Design the nut that keeps a prosthetic hand on its wrist. It screws on the end of the hand's hollow shaft, backs up a friction spring and catches the hand if a pull beats that spring. Datum: the shaft's shoulder; distances run toward the elbow unless stated.

- Shaft thread M28 × 1, ending 5.2 mm behind the shoulder, with a 1.5 mm undercut next to it. The shoulder's face reaches out to 29.3 mm diameter.
- Wave spring, 30.4 × 34.8 mm, 250 N at 1.4 mm working height, starting at the shoulder's plane and reaching forward.
- A bronze washer, 37 mm outside, lies against the spring's front, 1.4 mm ahead of the shoulder. The hand may lift 0.1 mm before solid contact.
- It turns inside a fixed 37.6 mm bore.
- A circuit board lies 8.1 mm behind the shoulder; stay 2.5 mm clear of it.
- Loads: 300 N pull, or 11 N m of tilt.
- It must come off for service from the elbow side.
- Output: 600 a year.

Two jobs meet here: a seat for the spring, and a solid stop just short of the washer. Both heights come from one turned ring of 6061-T6 that tightens against the shaft's shoulder; only the rim is fitted to each wrist.

The ring is 37 mm outside, 0.3 mm clear of the bore all round, and 6.5 mm long. A recess 35.2 mm wide and 1.3 mm deep takes the spring. Its floor lies level with the shoulder, so the rim ends 0.1 mm short of the washer. That gap is what five lengths leave: ring, shaft, washer and the two parts between washer and hand. At ±0.05 mm each they add up to ±0.25 mm, enough for the rim to clamp the washer and lock the wrist. So turn the rim 0.3 mm too long, measure from shoulder to washer on each wrist, and face the rim to 0.1 mm less than that. The rim is 0.9 mm thick and works in compression; the tilt puts about 11 N m / 37 mm = 300 N on one side of it. The thread runs over the remaining 5.2 mm, of which 3.7 mm engage; a 300 N pull loads them by only a few megapascals. The turning wrist drags on the ring through the spring with about 250 N × 0.15 × 16 mm = 0.6 N m, one way to tighten it and the other to loosen it. The thread therefore goes in with removable thread locker, afresh after each service; without it the ring could unscrew and let the hand drop.

A spanner has no room round the ring inside the bore, so two 2 mm holes on opposite sides take a pin spanner from behind. They lie midway between thread and outside, with 1.25 mm of metal on either side. The ring ends 2.9 mm before the board.

CAD program (OpenSCAD, mm):

```openscad
/*
Wrist retainer. Its rim stands just under the thrust washer: a pull or tilt that overcomes the spring goes on through solid metal.

Z = 0 is the ring's elbow end, 5.2 behind the shaft's shoulder, and Z runs toward the hand.
JOURNAL_END (the shoulder), HUB_END (the shaft's end) and COLLAR_WEB (the washer's front) count from a plane 12.9 ahead of the shoulder.
*/

$fn = 96;

JOURNAL_END = -12.9;
HUB_END = -18.1;
RETAINER_THREAD = 28;
RETAINER_D = 37;
COLLAR_WEB = -10;
WASHER_T = 1.5;
SPRING_ROOM = 35.2;
WRIST_LIFT = 0.1;

RETAINER_LENGTH = COLLAR_WEB - WASHER_T - WRIST_LIFT - HUB_END;
RETAINER_EDGE = 0.2;


module cross_hole(d) {
    translate([0, 0, -20])
        cylinder(d = d, h = 40);
}


module sleeve(bore, outside, length, edge) {
    r = bore / 2;
    big = outside / 2;
    rotate_extrude()
        polygon([[r, 0], [big - edge, 0], [big, edge], [big, length - edge], [big - edge, length], [r, length]]);
}


module retainer_holes() {
    for (angle = [0, 180])
        rotate([0, 0, angle])
            translate([(RETAINER_THREAD + RETAINER_D) / 4, 0, 0])
                cross_hole(2);
}


difference() {
    sleeve(RETAINER_THREAD, RETAINER_D, RETAINER_LENGTH, RETAINER_EDGE);
    translate([0, 0, JOURNAL_END - HUB_END])
        cylinder(d = SPRING_ROOM, h = 2);
    retainer_holes();      // for a pin spanner
}
```
